- Soft buffer round the nose of a floor robot; it should meet furniture before the hard bumper does.
- Seat: a groove in the bumper's cylindrical skin, radius 150 mm. The groove's middle is 35.5 mm above the floor.
- The groove is 0.8 mm deep and 5 mm high at the skin. Both flanks open outward at 15°.
- It runs 80° to each side of the nose and has round ends.
- Load: a 2.5 kg robot touching at 0.3 m/s, many times a day, plus scraping along skirting boards.
- Must leave no hard edge that catches on furniture.
- Indoor dust, floor cleaner, daylight.
- 100,000 a year.

Each touch brings ½ × 2.5 × 0.3² = 0.11 J, so a thin layer of rubber is enough. I choose EPDM, which stands daylight and cleaner. The section is 1.6 mm thick: half fills the groove and 0.8 mm stands proud, so the rubber touches first.

The flanks follow the groove's 15° with 0.05 mm of play on each side. They keep flaring outside the skin, to about 5.3 mm at the face, so the rubber slightly covers the edge of the groove. The flare also helps the strip leave its mould.

It is pressed to its 150 mm curve rather than cut from straight strip. A straight strip would keep trying to spring open, and would pull at its bond most at the two ends. Those ends are round, like the groove's.

The part in CadQuery (millimetres):

```python
"""Rub strip."""

import math
import cadquery as cq

RADIUS, HEIGHT = 150, 74
RUB_Z, RUB_H, RUB_ANGLE, RUB_SINK = 35.5, 5, 80, 0.8


def tan(degrees):
    return math.tan(math.radians(degrees))


def band(z, height, angle, flare, inner, outer, shrink=0):
    """A strip round the nose with round ends, height wide at the skin; its edges flare outward."""
    half = [(r, height / 2 - shrink + (r - RADIUS) * tan(flare)) for r in (inner - 1, outer + 1)]
    section = [(r, z + w) for r, w in half] + [(r, z - w) for r, w in half[::-1]]
    end = (
        cq.Workplane("XZ")
        .polyline([*half, (half[1][0], 0), (half[0][0], 0)])
        .close()
        .revolve(180, (0, 0, 0), (1, 0, 0))
        .rotate((0, 0, 0), (0, 0, 1), 180 - angle)
        .translate((0, 0, z))
    )
    ring = cq.Workplane("XY").circle(outer).circle(inner).extrude(HEIGHT)
    return (
        cq.Workplane("XZ")
        .polyline(section)
        .close()
        .revolve(2 * angle, (0, 0, 0), (0, 1, 0))
        .rotate((0, 0, 0), (0, 0, 1), 180 - angle)
        .union(end)
        .union(end.mirror("XZ"))
        .intersect(ring)
    )


result = band(RUB_Z, RUB_H, RUB_ANGLE, 15, RADIUS - RUB_SINK, RADIUS + 0.8, 0.05)
```
